- Carries the fixed contacts of a three-phase tap changer in a transformer's oil.
- Datum: the middle of the bar. Three groups of six studs, centred at 0 and ±352 mm, 18.85 apart within a group. Their shanks are 8.06 mm, pressed in, and need 12 mm of seat.
- One rigid rack moves three bridges at once, one along each group. Each bridge presses on its studs with 25 N.
- Four guide blocks at ±176 and ±440 hold the bar, each by two M6 screws 18 above and below the centre line. The blocks end 27 below that line.
- 10 kV between groups, up to about 600 V between neighbouring studs.
- Top oil up to about 100 °C.
- Needed: 400 a year.

One rack serves three phases, so the three groups must keep their distance from each other. A single bar does that without any adjustment; three short ones would each have to be set.

Phenolic laminate insulates and keeps its size in hot oil. The bar is 12 thick, as the stud seats ask, and 54 high, down to the ends of the guides. It is 910 long, 15 past the outermost screws. A bridge's 25 N in the middle of the longest span, 352, makes about 2 MPa at a stud hole, so strength is no issue.

Between the nearest stud and screw holes there are 37 mm of laminate.

The blank is sawn from strip. All holes are then made in one setting: eight of 6.6 for the screws, and eighteen reamed to 8.00, so that the studs press in with 0.06 and stay tight.

The model, in FreeCAD:

```python
"""Contact bar. y runs along it and z up, both from its middle; x = 0 is the face toward the guides and the rack, 6 from the middle of its thickness."""

import FreeCAD as App
import Part
from FreeCAD import Vector
from math import radians

CLEAR = {6: 6.6, 8: 9, 10: 11, 12: 13.5, 16: 17.5, 20: 21}
LIMB_PITCH = 352
LIMB_YS = [-LIMB_PITCH, 0, LIMB_PITCH]
MODULE = 2
TEETH = 18
TAP_STEP, TAPS = 60, 5
PITCH_R = MODULE * TEETH / 2
STUD_PITCH = PITCH_R * radians(TAP_STEP)
TAP_OFFSETS = [STUD_PITCH * (k - TAPS / 2) for k in range(TAPS + 1)]
TAP_YS = [y + off for y in LIMB_YS for off in TAP_OFFSETS]
TAP_SHANK_D = 8
CONTACT_BAR_L, CONTACT_BAR_H, CONTACT_BAR_T = 910, 54, 12
GUIDE_YS = [-440, -176, 176, 440]
GUIDE_SCREW_Z = 18


def hole(d, y, z):
    return Part.makeCylinder(d / 2, CONTACT_BAR_T + 2, Vector(-CONTACT_BAR_T - 1, y, z), Vector(1, 0, 0))


bar = Part.makeBox(CONTACT_BAR_T, CONTACT_BAR_L, CONTACT_BAR_H,
                   Vector(-CONTACT_BAR_T, -CONTACT_BAR_L / 2, -CONTACT_BAR_H / 2))
holes = [hole(TAP_SHANK_D, y, 0) for y in TAP_YS]
holes += [hole(CLEAR[6], y, z) for y in GUIDE_YS for z in (-GUIDE_SCREW_Z, GUIDE_SCREW_Z)]

result = bar.cut(holes)
Part.show(result)
```
